- Connects one end of a row of three LR44 cells in a toy. The same piece serves both ends.
- Datum: the cells' axis at the bay's end wall. Up is toward the battery door, whose inner face is 6.2 mm up.
- The longest row ends 2.0 mm from the wall. The shortest is 1.2 mm less in all, shared by both ends.
- It must press on the axis, within the 3.8 mm flat of the minus pole.
- Two lips, 8.4 mm apart, reach 1.3 mm out from the wall. Between them and the wall is a slot 10.06 mm wide and 0.31 mm deep, open at the top. The floor is 6.0 mm down, with an opening 8.2 by 1.5 mm at the wall. Below it there is room to 16 mm down.
- A lead is soldered on below the floor.
- Cells are pushed in from above, again and again. Peak current is 45 mA.
- 200,000 a year.

A tongue that fits between wall and cell is short and stiff, so this one starts below the floor. It is 9 mm long and 3.4 mm wide, freed by a U-shaped cut in a frame that runs down through the opening. Tongue and frame bend together. The cells press it back 1.5 mm, or 0.9 mm for the shortest row, at an estimated 1.7 and 1.0 N, still to be tested. At 1.7 N the tongue's root sees 1.7 × 9 / 0.035 mm³, about 430 MPa, which calls for tempered spring steel.

The crest bears on the axis, and a ramp above it lets cells slide in. The model shows the tongue pressed back, at 11°. It is made with a bend of about 20°, which puts the free crest 3.5 mm from the wall. The ramp's tip then stands 2.6 mm out, and the longest row ends at 2.0 mm, so the last cell must be pushed against the others as it goes in. They can move only until the far ramp's tip meets its wall, with the crest there still 1.7 mm out. That leaves 4.0 − 1.7 = 2.3 mm, so the last cell of the longest row lands on the near tip: a miss. The bend must come down to about 17°, which puts the free crest 3.0 mm and the tip 1.95 mm from the wall, clear of the longest row. The cells then press the tongue back 1.0 mm, or 0.4 mm for the shortest row, at about 1.1 and 0.45 N, and the test must show that 0.45 N still carries 45 mA. The plate is 10 mm wide, and a barb on each edge bites 0.12 mm into the slot. The tail has a 1.2 mm hole for the lead.

It is stamped from 0.25 mm strip, then nickel plated for contact and solder, and baked.

The model, in OpenSCAD:

```openscad
// Cell contact. The origin is the cells' axis at the wall; y is up, and z points from the wall to the cells. The tongue is drawn as the cells press it back.

$fn = 96;
eps = 0.01;

CELL_Y = 7.3;
BAY_FLOOR = 1.3;
CONTACT_T = 0.25;
CONTACT_WIDE = 10;
CONTACT_TOP = 5.9;
BARB = 0.15;
FRAME_WIDE = 8;
FRAME_END = -11.5;
TAIL_WIDE = 3;
TAIL_END = -14.5;
TAIL_HOLE = 1.2;
TAIL_HOLE_Y = -13;
TONGUE_WIDE = 3.4;
TONGUE_LENGTH = 9;
TONGUE_GAP = 0.5;
TONGUE_R = 1;
TONGUE_ANGLE = 11;
RAMP = 2.8;
CREST_ANGLE = 37;

// A symmetric outline from its half at x > 0, given from the top down.
function both_sides(half) = concat(half, [for (i = [len(half) - 1 : -1 : 0]) [-half[i].x, half[i].y]]);

// Points along an arc, one per degree.
function arc(centre, r, start, end) =
    let (steps = ceil(abs(end - start)))
    [for (i = [0 : steps]) let (a = start + (end - start) * i / steps) centre + r * [cos(a), sin(a)]];

// bend allowances
TONGUE_BEND = TONGUE_ANGLE * PI / 180 * (TONGUE_R + 0.5 * CONTACT_T);
CREST_BEND = CREST_ANGLE * PI / 180 * (TONGUE_R + 0.5 * CONTACT_T);
TONGUE_ROOT = -(2 * TONGUE_R + CONTACT_T) * sin(TONGUE_ANGLE) - TONGUE_LENGTH * cos(TONGUE_ANGLE);
TONGUE_FLAT = TONGUE_BEND + TONGUE_LENGTH + CREST_BEND + RAMP;

// Plate, barbs, frame and solder tail of a cell contact, about the axis of the cells.
module contact_outline() {
    side = CONTACT_WIDE / 2;
    floor_y = BAY_FLOOR - CELL_Y;
    frame = FRAME_WIDE / 2;
    tail = TAIL_WIDE / 2;
    polygon(both_sides([
        [side - 0.6, CONTACT_TOP], [side, CONTACT_TOP - 0.6],
        [side, -3.1], [side + BARB, -3.2], [side + BARB, -4.6], [side - 0.1, floor_y],
        [frame, floor_y], [frame, FRAME_END + 0.6], [frame - 0.6, FRAME_END],
        [tail, FRAME_END], [tail, TAIL_END + 0.6], [tail - 0.6, TAIL_END]
    ]));
}

// The opening around the tongue, with a relief slot on each side of its root.
module tongue_slot() {
    inner = TONGUE_WIDE / 2;
    outer = inner + TONGUE_GAP;
    root = TONGUE_ROOT - 0.3;
    top = TONGUE_ROOT + TONGUE_FLAT + TONGUE_GAP;
    polygon([
        [-outer, root], [-inner, root], [-inner, TONGUE_ROOT],
        [inner, TONGUE_ROOT], [inner, root], [outer, root],
        [outer, top], [-outer, top]
    ]);
}

// Side view of the tongue: y to the right, z up.
module tongue_profile() {
    outer_r = TONGUE_R + CONTACT_T;
    knee = [TONGUE_ROOT, outer_r];
    crest = [0, outer_r + TONGUE_LENGTH * sin(TONGUE_ANGLE) - (TONGUE_R + outer_r) * cos(TONGUE_ANGLE)];
    knee_end = TONGUE_ANGLE - 90;
    crest_start = TONGUE_ANGLE + 90;
    crest_end = crest_start - CREST_ANGLE;
    ramp = RAMP * [cos(crest_end - 90), sin(crest_end - 90)];
    tip = [cos(crest_end), sin(crest_end)];
    polygon(concat(
        [[TONGUE_ROOT - eps, 0]],
        arc(knee, outer_r, -90, knee_end),
        arc(crest, TONGUE_R, crest_start, crest_end),
        [crest + TONGUE_R * tip + ramp, crest + outer_r * tip + ramp],
        arc(crest, outer_r, crest_end, crest_start),
        arc(knee, TONGUE_R, knee_end, -90),
        [[TONGUE_ROOT - eps, CONTACT_T]]
    ));
}

module contact() {
    linear_extrude(CONTACT_T)
        difference() {
            contact_outline();
            translate([0, TAIL_HOLE_Y]) circle(d = TAIL_HOLE);
            tongue_slot();
        }
    rotate([90, 0, 90])
        linear_extrude(TONGUE_WIDE, center = true)
            tongue_profile();
}

contact();
```
